A light plastic cover, shaped like a flat-topped pyramid, stands on a robot's sheet roof and must be removable from below. This part gives one of its four fixing points. Take the M4 screw's axis at the roof's top face as datum, with outward meaning toward the cover's foot. The cover's inner face slopes at 45 degrees and meets the roof 17.8 mm outward of the screw. The roof is 2 mm thick and is cut away from 14 mm inward of the screw. Its hole for the screw is 5.5 mm wide, so that the cover can be centred. The cover is ABS and weighs about 0.25 kg, so the load is only its weight and the knocks of handling. The screw is undone at service, so its thread must last. Indoors; 400 a year.

The cover's wall is thin and sloped, so it can't take an upright screw itself. I fill the corner between slope and roof with a wedge, bonded to the cover. ABS on ABS bonds well, and printing suits a small solid that needs no tool.

The wedge is 16 mm wide and runs from 8 mm inward of the screw to 12 mm outward. It therefore stands wholly on the roof, 6 mm from the cut-out. Its slope gives about 25 × 16 mm of bonding face, ample for so light a cover.

A thread cut in plastic would wear, so a hole 5.6 mm wide and 9 mm deep takes a melted-in M4 insert 8 mm long. That width suits the usual M4 insert, about 6.3 mm over its knurls. A 5 mm hole would be 0.6 mm too tight, and the insert would push the surplus plastic out onto the seat. A slimmer insert won't do, since the screw could draw it into the roof's 5.5 mm hole. The block is printed on its side. Seat and bonding face are then both upright in the printer and come out without steps.

CAD program (build123d, mm):

```python
"""Pedestal block. Bonded under the pedestal's slope, with an insert for a screw through the roof; y points outward."""

import math
from build123d import *

WALL = 3
PEDESTAL_FOOT = 242
PEDESTAL_SCREW = (55, 99)
PEDESTAL_BLOCK = (16, -8, 12)
INSERT_L = 8
DOWN = (Align.CENTER, Align.CENTER, Align.MAX)


def underside(z):
    """A plane that looks down; its y is the piece's -y."""
    return Plane((0, 0, z), (1, 0, 0), (0, 0, -1))


def polygon(plane, points, radius=0):
    """A closed outline; a third number in a point, or else the radius, rounds that corner."""
    with BuildSketch(plane) as outline:
        Polygon(*(p[:2] for p in points), align=None)
        for p in points:
            if r := (p[2] if len(p) > 2 else radius):
                fillet(outline.vertices().sort_by_distance(p[:2])[0], r)
    return outline.sketch


def holes(plane, points, d, depth):
    """Plain holes into the face that lies in the plane."""
    with Locations(*(plane.location * Pos(*p) for p in points)):
        Cylinder(d / 2, depth, align=DOWN, mode=Mode.SUBTRACT)


width, heel, toe = PEDESTAL_BLOCK
high = PEDESTAL_FOOT / 2 - WALL * math.sqrt(2) - PEDESTAL_SCREW[1]
with BuildPart() as block:
    extrude(polygon(Plane.YZ, [(heel, 0), (toe, 0), (toe, high - toe), (heel + 2, high - heel - 2), (heel, high - heel - 2)]), width / 2, both=True)
    holes(underside(0), [(0, 0)], 5.6, INSERT_L + 1)  # for an M4 insert of 6.3 over its knurls

result = block.part
```
